- Holds 100 ml of water or detergent in a window cleaning robot and feeds two mesh atomisers. Datum: the robot's centre on the glass; Y runs down the pane, Z off the glass.
- Atomisers: discs in silicone rings, 17 mm across and 5 mm thick, at (±40, 95.5, 26), tilted 25 degrees toward the glass. A chassis face 4.5 mm in front of each ring's back keeps it in.
- Room: X ±55 between ribs, Y 47 to 105 (beyond it only at the screw posts), but above Z 32 only to 103.2, as the cover's wall stands there; Z from the deck at 15.
- A flat lid with the filler is welded on at Z 39.5.
- Screw posts: (±44, 43.5), tops at Z 37.5.
- The robot also drives sideways. The level should be visible when the product is opened.
- 20,000 a year.

Clear polycarbonate shows the level and welds well by ultrasound. Ammonia and alkaline cleaners make it crack, so the instructions must allow only water and neutral detergent. The tank is 110 x 51 mm outside with 1.8 mm walls, and holds about 104 ml to the rim.

Its lower wall leans by 25 degrees, so each atomiser sits square on it and aims at the glass. Water reaches the disc through a 10 mm hole. The seat is 15.6 mm across and 3 mm deep; pressing in the 17 mm ring squeezes it all round, which seals without a clamp. The seats are flared on top, so one slide forms both despite their tilt.

With the atomisers at the two lower corners, both are wet when the robot is upright and the lower one when it drives sideways, down to about a sixth of the filling. Two tabs, 2 mm thick, rest on the screw posts.

The model, in FreeCAD:

```python
"""Tank."""

import math
import FreeCAD as App
import Part
from FreeCAD import Vector

SIDES = (1, -1)
DRAFT = 0.6
CLEAR = 3.3
FLOOR = 2
SEAM_Z = 13
DECK_Z = SEAM_Z + FLOOR
TANK_W, TANK_L, TANK_Y, TANK_TOP, TANK_T, TANK_R = 110, 51, 74.5, 39.5, 1.8, 4
NOZZLE_X = 40
NOZZLE_Y = 95.5
NOZZLE_Z = 26
NOZZLE_TILT = 25
NOZZLE_D = 17
SEAT_L = 3
WATER_HOLE = 10
SEAT_D, SEAT_LAND, SEAT_LEAD = NOZZLE_D - 1.4, 0.1, 0.7
SEAT_FLARE = (SEAT_L - SEAT_LAND) * math.tan(math.radians(NOZZLE_TILT + 1))
TANK_FRONT = TANK_Y + TANK_L / 2
TANK_SCREWS = [(sx * 44, 43.5) for sx in SIDES]


def span(x0, x1, y0, y1, r, z):
    """A rounded rectangle, as a wire."""
    k = r * (1 - math.sqrt(0.5))
    return Part.Wire([
        Part.LineSegment(Vector(x0 + r, y0, z), Vector(x1 - r, y0, z)).toShape(),
        Part.Arc(Vector(x1 - r, y0, z), Vector(x1 - k, y0 + k, z), Vector(x1, y0 + r, z)).toShape(),
        Part.LineSegment(Vector(x1, y0 + r, z), Vector(x1, y1 - r, z)).toShape(),
        Part.Arc(Vector(x1, y1 - r, z), Vector(x1 - k, y1 - k, z), Vector(x1 - r, y1, z)).toShape(),
        Part.LineSegment(Vector(x1 - r, y1, z), Vector(x0 + r, y1, z)).toShape(),
        Part.Arc(Vector(x0 + r, y1, z), Vector(x0 + k, y1 - k, z), Vector(x0, y1 - r, z)).toShape(),
        Part.LineSegment(Vector(x0, y1 - r, z), Vector(x0, y0 + r, z)).toShape(),
        Part.Arc(Vector(x0, y0 + r, z), Vector(x0 + k, y0 + k, z), Vector(x0 + r, y0, z)).toShape(),
    ])


def link(x, y0, y1, d, z):
    """A slot along y, as a face."""
    r = d / 2
    return Part.Face(Part.Wire([
        Part.LineSegment(Vector(x + r, y0, z), Vector(x + r, y1, z)).toShape(),
        Part.Arc(Vector(x + r, y1, z), Vector(x, y1 + r, z), Vector(x - r, y1, z)).toShape(),
        Part.LineSegment(Vector(x - r, y1, z), Vector(x - r, y0, z)).toShape(),
        Part.Arc(Vector(x - r, y0, z), Vector(x, y0 - r, z), Vector(x + r, y0, z)).toShape(),
    ]))


def level(part, z):
    """The edges that lie at one height."""
    return [e for e in part.Edges if all(abs(v.Z - z) < 0.01 for v in e.Vertexes)]


def lean(length, angle=DRAFT):
    return length * math.tan(math.radians(angle))


def polar(r, angle):
    return (r * math.cos(math.radians(angle)), r * math.sin(math.radians(angle)))


NOZZLE_WALL = App.Placement(
    Vector(0, NOZZLE_Y, NOZZLE_Z),
    App.Rotation(Vector(-1, 0, 0), Vector(0, *polar(1, 90 - NOZZLE_TILT)), Vector(0, *polar(1, -NOZZLE_TILT)), "ZXY"),
)
NOZZLES = [(sx * NOZZLE_X, 0) for sx in SIDES]


def tank_body(inset):
    """The tank's outside, or with inset its inside. Its front wall leans, so that the atomisers aim at the glass."""
    slant = NOZZLE_Y - inset / math.cos(math.radians(NOZZLE_TILT))
    knee = NOZZLE_Z + (TANK_FRONT - inset - slant) / lean(1, NOZZLE_TILT)
    sections = []
    for z in (TANK_TOP, knee, DECK_Z + inset):
        step = inset + lean(TANK_TOP - z)
        front = min(TANK_FRONT - step, slant + lean(z - NOZZLE_Z, NOZZLE_TILT))
        sections.append(span(step - TANK_W / 2, TANK_W / 2 - step, TANK_Y - TANK_L / 2 + step, front, TANK_R - inset, z))
    body = Part.makeLoft(sections, True, True)
    return body.makeFillet(2.4 - 0.9 * inset, level(body, DECK_Z + inset))


def nozzle_boss(x, y):
    """A slot that narrows by one degree on its way out of the wall."""
    r0 = (NOZZLE_D + 3) / 2
    r1 = r0 - lean(SEAT_L + 1, 1)
    up = Vector(0, 0, 1)
    top = Part.makeCone(r0, r1, SEAT_L + 1, Vector(x, y + SEAT_FLARE, -1), up, 180)
    bottom = Part.makeCone(r0, r1, SEAT_L + 1, Vector(x, y, -1), up, 180).rotated(Vector(x, y, 0), up, 180)
    middle = Part.Face(Part.makePolygon([
        Vector(x - r0, y, -1),
        Vector(x + r0, y, -1),
        Vector(x + r1, y, SEAT_L),
        Vector(x - r1, y, SEAT_L),
        Vector(x - r0, y, -1),
    ])).extrude(Vector(0, SEAT_FLARE, 0))
    boss = middle.fuse(top).fuse(bottom).removeSplitter()
    return boss.transformed(NOZZLE_WALL.toMatrix())


def atomiser_seat(x, y):
    """It seals by squeezing its ring all round, and is flared on top, so that it draws straight out; the chassis keeps the ring in."""
    up = Vector(0, 0, 1)
    r = SEAT_D / 2
    seat = Part.makeCone(r - lean(SEAT_L), r, SEAT_L, Vector(x, y, 0), up)
    depth = 1.5 * SEAT_LEAD
    lead = Part.makeCone(r + SEAT_LEAD - depth, r + SEAT_LEAD, depth, Vector(x, y, SEAT_L - depth), up)
    # the seams go to the top, where the flare takes them away
    seat = seat.rotated(Vector(x, y, 0), up, 90)
    lead = lead.rotated(Vector(x, y, 0), up, 90)
    flare = Part.makeLoft([
        Part.Wire(Part.Circle(Vector(x, y, SEAT_LAND), up, (SEAT_D - 0.1) / 2).toShape()),
        Part.Wire(Part.Circle(Vector(x, y + SEAT_FLARE, SEAT_L), up, (SEAT_D - 0.1) / 2).toShape()),
    ], True)
    seat = seat.fuse(lead).fuse(flare).transformed(NOZZLE_WALL.toMatrix())
    water = Part.makeCylinder(WATER_HOLE / 2, 10, Vector(-x, NOZZLE_Y - 5, NOZZLE_Z), Vector(0, 1, 0))
    return seat.fuse(water)


tank = tank_body(0)
for x, y in TANK_SCREWS:
    tank = tank.fuse(link(x, y, y + 6, 8, TANK_TOP - FLOOR).extrude(Vector(0, 0, FLOOR)))
for x, y in NOZZLES:
    tank = tank.fuse(nozzle_boss(x, y))
tank = tank.cut(tank_body(TANK_T))
for x, y in NOZZLES:
    tank = tank.cut(atomiser_seat(x, y))
for x, y in TANK_SCREWS:
    tank = tank.cut(Part.makeCylinder(CLEAR / 2, FLOOR, Vector(x, y, TANK_TOP - FLOOR)))

result = tank.removeSplitter()
Part.show(result)
```
